Inside a clear dome robot, a ring-shaped wall hides the battery and holds five lamps and a loudspeaker. Heights are from the deck it stands on, radii from the robot's axis, in mm; 0° is the rear and 90° the right.

- Room: circuit board's underside at height 10; the dome's inside is at radius 13.4 there and wider below. The battery needs radius 11.8.
- Deck: a locating kerb of radius 12.8, 0.8 high.
- Lamps: 2 × 2, 0.9 proud of a 5 wide flexible strip, at 120, 150, 180, 210 and 240°, height 7.
- Loudspeaker: 8 diameter, 2.5 deep, facing 90°, its centre 0.6 to the rear of the robot's axis, height 5.5.
- Button at 270°: moves in 0.5. Above height 5.8 it needs free passage; below, its rim at radius 14.1 needs a backstop that it meets only after that travel.
- Sensor holders: 3.8 wide, up to height 2.2, at ±26° and ±151°.
- A housing hook in front, 3.2 wide, springs in below height 2.
- 30,000 a year.

The wall fills the height between deck and board exactly, 10 mm, so the board traps it and it needs no fastener. It is white ABS, moulded, 1 mm thick at the foot and the top and 1.5 mm at height 4.3, where the bore for the lamp strip begins.

Outside it is a cone, from radius 14 mm at the foot to 13 mm at the top, which clears the dome. Inside, the foot has 0.2 mm to spare round the kerb. A wall that leaned in from the deck up would leave only 0.025 mm at the kerb's top, less than moulding can hold, so the inside stays at radius 13 mm up to height 0.9, but for 0.01 mm of draft; 0.9 mm of wall remains there. The upper part is a nearly straight bore of radius 12 mm, because the lamp strip has to lie flat against it.

Each lamp looks out through a 2.8 mm square window in a shallow sunk panel. The windows are cut straight ahead or straight to the side, not radially, so three slides form all five.

Two notches are open at the top. One seats the loudspeaker. The other clears the button down to height 5.8; the edge left there lies 0.7 mm behind the button's rim and stops it tilting. Notches at the foot clear the sensors and the hook. The hook's notch starts 12.2 mm ahead of the axis. In its two upper corners the wall's inner face lies 12.39 mm ahead, so a notch from 12.4 mm would leave a skin 0.01 mm thick there, which won't mould cleanly.

The model, in FreeCAD:

```python
"""Inner shell. z = 0 lies 2 mm above the deck, on the robot's axis; x points to the rear, y to the right."""

import math
import FreeCAD as App
import Part
from FreeCAD import Vector

GAP = 0.1  # clearance on each side of a sensor holder; the speaker's seat is 1.5 times this wider than the speaker
DRAFT = 1
HOOK_W = 3.2
EYE_ANGLES = (151, 209, 26, -26)
EYE_Z = -3.5
SENSOR_SIZE = (3.8, 7.4, 1.6)
BUTTON_FLANGE_D = 7.6
BUTTON_SILL = 3.8  # z of the edge that keeps the button from tilting
DECK_R = 14
DECK_Z = -2
MAIN_BOARD_Z = 8
SPEAKER_D = 8
SPEAKER_X = 0.6
SPEAKER_Z = 3.5
LINER_TOP_R, LINER_BORE_R, LINER_WALL = 13, 12, 1
HOOK_NOTCH_R, HOOK_NOTCH_H = 12.2, 2.5  # it starts inside the wall's inner face, so that no skin is left in its corners
KERB_ROOM = 0.9  # the inside leans in only above this height, clear of the deck's kerb
LAMP_ANGLES, LAMP_Z, LAMP_WINDOW = (120, 150, 180, 210, 240), 5, (2.8, 2.8)
LAMP_PANEL, LAMP_PANEL_Z, LAMP_PANEL_DEEP = (3.8, 5.6), 4.6, 0.15  # sunk round each window
STRIP_W = 5


def slope(degrees):
    return math.tan(math.radians(degrees))


def turned(points):
    """A body of revolution about z through (r, z) points."""
    section = [Vector(r, 0, z) for r, z in points]
    face = Part.Face(Part.makePolygon(section + section[:1]))
    return face.revolve(Vector(0, 0, 0), Vector(0, 0, 1), 360)


def radial(angle, r, z):
    """Placement that faces outward from the dome robot's axis; its y is up."""
    a = math.radians(angle)
    out = Vector(math.cos(a), math.sin(a), 0)
    side = Vector(-math.sin(a), math.cos(a), 0)
    return App.Placement(Vector(r * out.x, r * out.y, z), App.Rotation(side, Vector(0, 0, 1), out, "ZXY"))


def rounded_rectangle(width, height, corner, z):
    x, y = width / 2, height / 2
    c, k = corner, corner * (1 - math.sqrt(0.5))
    p = [
        Vector(-x + c, -y, z), Vector(x - c, -y, z),
        Vector(x, -y + c, z), Vector(x, y - c, z),
        Vector(x - c, y, z), Vector(-x + c, y, z),
        Vector(-x, y - c, z), Vector(-x, -y + c, z),
    ]
    return Part.Wire([
        Part.LineSegment(p[0], p[1]).toShape(),
        Part.Arc(p[1], Vector(x - k, -y + k, z), p[2]).toShape(),
        Part.LineSegment(p[2], p[3]).toShape(),
        Part.Arc(p[3], Vector(x - k, y - k, z), p[4]).toShape(),
        Part.LineSegment(p[4], p[5]).toShape(),
        Part.Arc(p[5], Vector(-x + k, y - k, z), p[6]).toShape(),
        Part.LineSegment(p[6], p[7]).toShape(),
        Part.Arc(p[7], Vector(-x + k, -y + k, z), p[0]).toShape(),
    ])


def opening(plane, size, corner, length):
    """A drafted window with round corners, outward from that plane."""
    grow = length * slope(DRAFT)
    near = rounded_rectangle(size[0], size[1], corner, 0)
    far = rounded_rectangle(size[0] + 2 * grow, size[1] + 2 * grow, corner + grow, length)
    return Part.makeLoft([near, far], True, True).transformed(plane.toMatrix())


def speaker_plane(y):
    return App.Placement(
        Vector(SPEAKER_X, y, SPEAKER_Z),
        App.Rotation(Vector(-1, 0, 0), Vector(0, 0, 1), Vector(0, 1, 0), "ZXY"),
    )


def sensor_notches():
    """In the deck and the inner shell: for the four sensors, and for the dome's front hook to spring into."""
    depth = SENSOR_SIZE[2] + 1

    def notch(plane, width, height):
        box = Part.makeBox(width, height, depth, Vector(-width / 2, -height / 2, 0))
        return box.transformed(plane.toMatrix())

    notches = [
        notch(radial(a, DECK_R - SENSOR_SIZE[2] - 0.05, EYE_Z), SENSOR_SIZE[0] + 2 * GAP, SENSOR_SIZE[1] + 2 * GAP)
        for a in EYE_ANGLES
    ]
    notches.append(notch(radial(180, HOOK_NOTCH_R, DECK_Z), HOOK_W + 0.8, 2 * HOOK_NOTCH_H))
    return notches


def liner_room():
    """Inside the inner shell: room for the deck's kerb, a cone, then a bore for the lamp strip."""
    knee = LAMP_Z - STRIP_W / 2 - 0.2
    return turned([
        (0, DECK_Z),
        (DECK_R - LINER_WALL, DECK_Z),
        (DECK_R - LINER_WALL - 0.01, DECK_Z + KERB_ROOM),
        (LINER_BORE_R + 0.06, knee),
        (LINER_BORE_R, MAIN_BOARD_Z),
        (0, MAIN_BOARD_Z),
    ])


def liner_body(inset=0):
    return turned([(0, DECK_Z), (DECK_R - 0.02 - inset, DECK_Z), (LINER_TOP_R - inset, MAIN_BOARD_Z), (0, MAIN_BOARD_Z)])


def lamp_window(angle, length=4):
    """A window in its sunk panel. Both are cut straight ahead or straight to the side, so that three slides form all five."""
    facing = 90 * round(angle / 90)
    start, squint = radial(facing, -2, 0), math.cos(math.radians(angle - facing))

    def cut(size, corner, r, z):
        plane = App.Placement(start.Base + radial(angle, r, z).Base, start.Rotation)
        return opening(plane, (size[0] * squint, size[1]), corner, length)

    panel = cut(LAMP_PANEL, 0.8, LINER_TOP_R + 0.3, LAMP_PANEL_Z).cut(liner_body(LAMP_PANEL_DEEP))
    return panel.fuse(cut(LAMP_WINDOW, 0.3, LINER_BORE_R + LINER_WALL / 2, LAMP_Z))


def liner_notches():
    """Open to the top: one clears the button down to its sill, the other seats the speaker."""
    depth = Vector(0, 0, DECK_R - LINER_BORE_R + 2)

    top, h = (BUTTON_FLANGE_D + 0.6) / 2, BUTTON_FLANGE_D
    sill = top - h * slope(DRAFT)
    outline = Part.makePolygon([Vector(-sill, 0, 0), Vector(sill, 0, 0), Vector(top, h, 0), Vector(-top, h, 0), Vector(-sill, 0, 0)])
    button = Part.Face(outline).extrude(depth)

    d = SPEAKER_D + 1.5 * GAP
    right, left = Vector(d / 2, 0, 0), Vector(-d / 2, 0, 0)
    top_right = Vector(d / 2 + d * slope(DRAFT), d, 0)
    top_left = Vector(-d / 2 - d * slope(DRAFT), d, 0)
    outline = Part.Wire([
        Part.Arc(left, Vector(0, -d / 2, 0), right).toShape(),
        Part.LineSegment(right, top_right).toShape(),
        Part.LineSegment(top_right, top_left).toShape(),
        Part.LineSegment(top_left, left).toShape(),
    ])
    speaker = Part.Face(outline).extrude(depth)

    return [
        button.transformed(radial(-90, LINER_BORE_R - 1.5, BUTTON_SILL).toMatrix()),
        speaker.transformed(speaker_plane(LINER_BORE_R - 1.5).toMatrix()),
    ]


liner = liner_body().cut(liner_room())
for angle in LAMP_ANGLES:
    liner = liner.cut(lamp_window(angle))
for notch in sensor_notches() + liner_notches():
    liner = liner.cut(notch)

result = liner.removeSplitter()
Part.show(result)
```
